Middle layer of a small steering servo's case: carries motor, angle sensor and gears. Heights from the servo's underside; x from mid-length toward the lead.
- Covers meet it at 1.6 and 16; the upper one is 33 × 13 inside. Pocket 36 × 15.5.
- Motor, x −10, from below: can 12 across, 10 over flats, front face at 14.5; bush 4 × 1, pinion 3.2 up to 16.8; its wheel 12.3, x −2.8, 15.7–16.5.
- Potentiometer, x 6, from below: 9.5 square, 4 high, face at 11.3; bush 4 × 1.2, shaft 2.
- 1 mm gear pins end at 27.0 (x −2.8) and 27.3 (x −10). The gear over the motor is hollow: 5.8 across to 18.05, then 3.0 to 19.9; its wheel, the second, is 11.96 across, 16.75–18.55.
- Output gear, x 6: bore 4.06, from 18 to 21; 60 N downward.
- Lead sleeve 5.6 × 3 at the lower rim; four 1.4 screws at ±15.9, ±5.9.
- 100,000 a year.

Parts enter from both sides, so I make a tube with a deck 1 mm thick across it, moulded in glass-filled nylon for stiffness. The motor occupies the place where the outer pin should stand. A hood 5.4 mm across therefore bridges its pinion, open toward the gear it drives, and carries that pin inside the hollow gear.

Both pins press into blind seats with three flats, 0.04 mm under size. The flats yield, so the boss doesn't split.

The output turns on a 4 mm spigot, and two ribs brace it against the 60 N push. Crush ribs grip motor and potentiometer without play. Two hooks, 7.35 mm long and 0.8 thick, spring 0.375 mm over the potentiometer: 1.5 × 0.8 × 0.375 / 7.35² is 0.8% strain, which this nylon bears. Windows in the deck let the mould form their barbs without a slide.

A thin lip locates the upper cover with 0.06 mm of play, because that cover holds the gears' upper bearings.

CAD program (CadQuery, mm):

```python
"""Middle case."""

import math
import cadquery as cq

CASE_L, CASE_W, CORNER_R = 35, 15, 0.9
LOWER_SEAM, UPPER_SEAM, SEAM_BREAK = 1.6, 16, 0.1
DRAFT, STEEP_DRAFT, EDGE_R = 0.5, 5, 0.15
SCREW_INSET = 1.6
CASE_WALL = 1.4
COVER_WALL = 1
RIB_T = 0.9
POST_R = 1.6
ROOT_R = 0.3
LIP_T, LIP_H, LIP_PLAY = 0.6, 0.8, 0.06  # the play is that of the top cover, which carries the upper bearings
SLIP, END_PLAY, CLEAR, LEAD_IN = 0.15, 0.2, 0.2, 0.3  # play across a moulded seat, and along each shaft
CRUSH, CRUSH_R, CRUSH_RAMP, CRUSH_RAMP_ANGLE = 0.1, 0.35, 0.8, 8  # pointed ribs that yield to what they hold
OUTPUT_X = 6
OUTPUT_CENTRES = 8.8
PIN_CENTRES = 7.2
MOTOR_PLAY = 0.03
PIN_D, PIN_GRIP, PIN_SLIP = 1, 0.04, 0.02  # pressed into the deck, and sliding into the cover
MIDDLE_PIN_Z = 13
MIDDLE_BOSS_D = 2.9
OUTER_PIN_Z = 17.8
OUTER_BOSS_D = 2.6
DECK_Z, DECK_T, GEAR_GAP, LIP_NOTCH_L = 15.5, 1, 0.25, 5.6
HOOD_D, HOOD_FRONT, HOOD_CEILING, HOOD_TOP = 5.4, 0.8, 17.1, 17.8
SPIGOT_D, SPIGOT_TOP, BRACE_H = 4, 20.9, 2.4
GEAR_1_Z = 15.7
WHEEL_1_W = 0.8
BELL_SEAT = 19.9
OUTPUT_Z = 18
SCREW_CLEAR_D = 1.6
MOTOR_FLATS = 10
MOTOR_BUSH_D = 4
MOTOR_RIB_PITCH, MOTOR_GRIP, PARTITION_Z = 4, 3, 5
POT_W = 9.5
POT_H = 4
POT_Z = 11.3
POT_BUSH_D = 4
POT_SHAFT_D = 2
POT_RIB_PITCH = 6
POT_GRIP = 1.8
HOOK_W, HOOK_T, HOOK_LEAN, HOOK_BARB, HOOK_NOSE, HOOK_WINDOW = 3, 0.75, 0.06, 0.45, 1.3, 1.4
SLEEVE_W = 5.6
SLEEVE_H = 3
SLEEVE_R = 1
SLOPE = math.tan(math.radians(DRAFT))
FIT = SLIP / 2  # on each side
LOWER_GROWTH = (UPPER_SEAM - LOWER_SEAM) * SLOPE  # the draft widens the case toward its lower seam
SCREW_X, SCREW_Y = CASE_L / 2 - SCREW_INSET, CASE_W / 2 - SCREW_INSET
UNDER_DECK = DECK_Z - DECK_T
MIDDLE_X = OUTPUT_X - OUTPUT_CENTRES
MOTOR_X = MIDDLE_X - PIN_CENTRES  # the outer pin stands above the motor
GEAR_2_Z = GEAR_1_Z + WHEEL_1_W + GEAR_GAP
MIDDLE_FOOT_Z, OUTER_FOOT_Z = GEAR_1_Z - END_PLAY / 3, BELL_SEAT - END_PLAY / 2
HOOK_FACE, HOOK_CATCH_Z = POT_W / 2 + FIT, POT_Z - POT_H - SLIP
SLEEVE_X = CASE_L / 2 + LOWER_GROWTH
UP = cq.Vector(0, 0, 1)
DOWN = cq.Vector(0, 0, -1)


def level(z, x=0):
    return cq.Workplane("XY", origin=(x, 0, z))


def boss(x, z, d, height, direction=UP):
    """A round boss or cored hole with draft, d across at its free end."""
    return cq.Solid.makeCone(d / 2 + 2 * SLOPE * height, d / 2, height, cq.Vector(x, 0, z), direction)


def lead_in(x, z, d, direction=UP, depth=LEAD_IN):
    """Chamfers the mouth of a hole of that diameter."""
    return cq.Solid.makeCone((d + depth) / 2, d / 2 - FIT, depth + 2 * FIT, cq.Vector(x, 0, z), direction)


def crush_rib(length):
    """A pointed rib with a ramp at its lower end. Its edge hangs from the origin, and its back lies toward +x."""
    back, half_w = 1.5 * CRUSH_R, CRUSH_R * math.sqrt(3) / 2
    section = [(0, 0), (back, -half_w), (back, half_w)]
    ramp = level(-length).polyline(section).close().extrude(-CRUSH_RAMP, taper=CRUSH_RAMP_ANGLE)
    return level(0).polyline(section).close().extrude(-length).union(ramp)


def crush_ribs(length, reach, pitch):
    """Two pairs of crush ribs that face each other across the origin."""
    rib = crush_rib(length).translate((reach, pitch / 2, 0))
    return rib.mirror("XZ", union=True).mirror("YZ", union=True)


def room(wall, inset=0.0):
    """The inside of a wall and of its four screw posts, seen from above."""
    x, y = CASE_L / 2 - wall - inset, CASE_W / 2 - wall - inset
    radius = POST_R + inset
    patch = cq.Sketch().rect(4 * radius, 4 * radius).vertices().fillet(radius)
    return (
        cq.Sketch()
        .rect(2 * x, 2 * y)
        .rarray(2 * (SCREW_X + radius), 2 * (SCREW_Y + radius), 2, 2)
        .face(patch, mode="s")
        .reset()
        .vertices(">X or <X or >Y or <Y")
        .fillet(EDGE_R)
        .reset()
    )


def drafted_room(wall, inset, bottom, top, draft=DRAFT):
    """A room that narrows upward."""
    narrowing = (top - bottom) * math.tan(math.radians(draft))
    ceiling = room(wall, inset + narrowing).moved(cq.Location(cq.Vector(0, 0, top - bottom)))
    return level(bottom).placeSketch(room(wall, inset), ceiling).loft(ruled=True)


def snap_hooks():
    """Two arms that hang from the deck and catch the back of the potentiometer."""
    tip_z, barb_x = HOOK_CATCH_Z - HOOK_NOSE, HOOK_FACE - HOOK_BARB
    return (
        cq.Workplane("XZ", origin=(OUTPUT_X, 0, 0))
        .polyline([
            (HOOK_FACE + HOOK_LEAN, UNDER_DECK),
            (HOOK_FACE, HOOK_CATCH_Z),
            (barb_x, HOOK_CATCH_Z),
            (barb_x, HOOK_CATCH_Z - LEAD_IN),
            (HOOK_FACE + HOOK_T / 4, tip_z),
            (HOOK_FACE + HOOK_T, tip_z),
            (HOOK_FACE + HOOK_T + 2 * HOOK_LEAN, UNDER_DECK),
        ])
        .close()
        .extrude(HOOK_W, both=True)
        .mirror("YZ", (OUTPUT_X, 0, 0), union=True)
        .intersect(level(UNDER_DECK).rect(CASE_L, HOOK_W).extrude(tip_z - UNDER_DECK, taper=DRAFT))
    )


def sleeve_notch():
    """The notch for the cable sleeve, open toward the bottom cover."""
    return (
        cq.Workplane("YZ", origin=(SLEEVE_X, 0, LOWER_SEAM))
        .rect(SLEEVE_W, 2 * SLEEVE_H)
        .extrude(-2 * CASE_WALL)
        .edges("|X")
        .fillet(SLEEVE_R)
    )


# The case seen from above
outline = (
    cq.Sketch()
    .rect(CASE_L + 2 * LOWER_GROWTH, CASE_W + 2 * LOWER_GROWTH)
    .vertices()
    .fillet(CORNER_R + LOWER_GROWTH)
    .reset()
)
case = (
    level(LOWER_SEAM)
    .placeSketch(outline)
    .extrude(UPPER_SEAM - LOWER_SEAM, taper=DRAFT)
    .faces("<Z or >Z")
    .edges()
    .chamfer(SEAM_BREAK)
)

# Lip that locates the top cover, the gear deck inside it, and the motor room under the deck
case = (
    case.union(drafted_room(COVER_WALL, LIP_PLAY / 2, UPPER_SEAM, UPPER_SEAM + LIP_H, STEEP_DRAFT))
    .cut(level(DECK_Z).placeSketch(room(COVER_WALL, FIT + LIP_T)).extrude(UPPER_SEAM + LIP_H - DECK_Z))
    .cut(drafted_room(CASE_WALL - LOWER_GROWTH, 0, LOWER_SEAM, UNDER_DECK))
)

# The lip is notched for the first wheel and lowered under the second
case = case.cut(
    level(DECK_Z, MIDDLE_X).box(
        LIP_NOTCH_L, CASE_W - 2 * COVER_WALL, UPPER_SEAM + LIP_H - DECK_Z, centered=(True, True, False)
    )
).cut(
    level(GEAR_2_Z - GEAR_GAP, MIDDLE_X - CASE_L / 2).box(CASE_L, CASE_W, LIP_H, centered=(True, True, False))
)

# Motor pocket: a partition and two ribs take the can's torque, and four crush ribs grip its flats
flat = MOTOR_FLATS / 2 + FIT
rib_l = (CASE_L - CASE_WALL) / 2 + MOTOR_X - flat
partition = (
    level(UNDER_DECK, MOTOR_X + flat + COVER_WALL / 2)
    .rect(COVER_WALL, CASE_W - CASE_WALL)
    .extrude(PARTITION_Z - UNDER_DECK, taper=DRAFT)
)
motor_ribs = (
    level(UNDER_DECK, MOTOR_X - flat - rib_l / 2)
    .rarray(1, MOTOR_RIB_PITCH, 1, 2)
    .rect(rib_l, COVER_WALL)
    .extrude(PARTITION_Z - UNDER_DECK, taper=DRAFT)
)
motor_grips = crush_ribs(MOTOR_GRIP, MOTOR_FLATS / 2 - CRUSH, MOTOR_RIB_PITCH).translate((MOTOR_X, 0, UNDER_DECK))
case = case.union(partition).union(motor_ribs).union(motor_grips)

# Hood over the motor pinion, open toward the first gear; it carries the outer pin
hood = (
    cq.Sketch()
    .circle(HOOD_D / 2)
    .push([(HOOD_FRONT + HOOD_D / 2, 0)])
    .rect(HOOD_D, HOOD_D, mode="s")
    .reset()
)
case = (
    case.union(level(DECK_Z, MOTOR_X).placeSketch(hood).extrude(HOOD_TOP - DECK_Z, taper=DRAFT))
    .cut(level(UNDER_DECK, MOTOR_X).circle((MOTOR_BUSH_D + MOTOR_PLAY) / 2).extrude(HOOD_CEILING - UNDER_DECK))
    .cut(lead_in(MOTOR_X, UNDER_DECK, MOTOR_BUSH_D + MOTOR_PLAY, depth=CLEAR))
    .union(boss(MOTOR_X, HOOD_CEILING, OUTER_BOSS_D, OUTER_FOOT_Z - HOOD_CEILING))
)

# Boss of the middle pin, and the blind seats of both pins: three flats yield to the pressed pin, so the boss doesn't split
case = case.union(
    boss(MIDDLE_X, UNDER_DECK, MIDDLE_BOSS_D, UNDER_DECK - MIDDLE_PIN_Z + RIB_T, DOWN)
).union(
    level(DECK_Z, MIDDLE_X).circle(OUTER_BOSS_D / 2).extrude(MIDDLE_FOOT_Z - DECK_Z)
)
for x, floor_z, mouth_z in ((MIDDLE_X, MIDDLE_PIN_Z, MIDDLE_FOOT_Z), (MOTOR_X, OUTER_PIN_Z, OUTER_FOOT_Z)):
    flats = level(floor_z, x).polygon(3, 2 * (PIN_D - PIN_GRIP)).extrude(mouth_z - floor_z)
    seat = level(floor_z, x).circle((PIN_D + PIN_SLIP) / 2).extrude(mouth_z - floor_z).intersect(flats)
    case = case.cut(seat).cut(lead_in(x, mouth_z, PIN_D, DOWN))

# Spigot on which the output gear turns, braced by two ribs
case = (
    case.union(boss(OUTPUT_X, DECK_Z, SPIGOT_D, OUTPUT_Z - DECK_Z))
    .union(level(DECK_Z, OUTPUT_X).circle(SPIGOT_D / 2).extrude(SPIGOT_TOP - DECK_Z))
)
case = case.faces(">Z").edges().chamfer(CLEAR)
case = case.edges(cq.selectors.NearestToPointSelector((OUTPUT_X, 0, DECK_Z))).fillet(ROOT_R)
reach = CASE_W / 2 - COVER_WALL - FIT - LIP_T / 2
case = case.union(
    cq.Workplane("YZ", origin=(OUTPUT_X, 0, 0))
    .polyline([(-reach, DECK_Z), (reach, DECK_Z), (reach, UPPER_SEAM), (0, DECK_Z + BRACE_H), (-reach, UPPER_SEAM)])
    .close()
    .extrude(RIB_T / 2, both=True)
)

# Seat of the potentiometer: a collar for its bush, a way for its shaft, and four ribs whose crush ribs leave it no play
case = (
    case.union(boss(OUTPUT_X, UNDER_DECK, POT_BUSH_D + 2 * RIB_T, UNDER_DECK - POT_Z, DOWN))
    .cut(boss(OUTPUT_X, UNDER_DECK, POT_SHAFT_D + CLEAR, SPIGOT_TOP - UNDER_DECK))
    .cut(level(POT_Z, OUTPUT_X).circle((POT_BUSH_D + SLIP) / 2).extrude(UNDER_DECK - POT_Z))
    .cut(lead_in(OUTPUT_X, POT_Z, POT_BUSH_D + SLIP))
)
rib_l = (CASE_W - CASE_WALL - POT_W) / 2 - FIT
pot_ribs = (
    level(UNDER_DECK, OUTPUT_X)
    .rarray(POT_RIB_PITCH, POT_W + SLIP + rib_l, 2, 2)
    .rect(RIB_T, rib_l)
    .extrude(POT_Z - POT_H - UNDER_DECK, taper=DRAFT)
)
pot_grips = (
    crush_ribs(UNDER_DECK - POT_Z + POT_GRIP, POT_W / 2 - CRUSH, POT_RIB_PITCH)
    .rotate((0, 0, 0), (0, 0, 1), 90)
    .translate((OUTPUT_X, 0, UNDER_DECK))
)
case = case.union(pot_ribs).union(pot_grips)

# Snap hooks, each with a window in the deck through which the mould forms its barb
case = case.union(snap_hooks()).cut(
    level(UNDER_DECK, OUTPUT_X)
    .rarray(2 * (HOOK_FACE + HOOK_LEAN) - HOOK_WINDOW, 1, 2, 1)
    .rect(HOOK_WINDOW, HOOK_W + 2 * LEAD_IN)
    .extrude(DECK_T)
)

# Notch for the cable sleeve, and the holes of the case screws
case = case.cut(sleeve_notch()).cut(
    level(LOWER_SEAM)
    .rarray(2 * SCREW_X, 2 * SCREW_Y, 2, 2)
    .circle(SCREW_CLEAR_D / 2)
    .extrude(UPPER_SEAM - LOWER_SEAM)
)

result = case
```
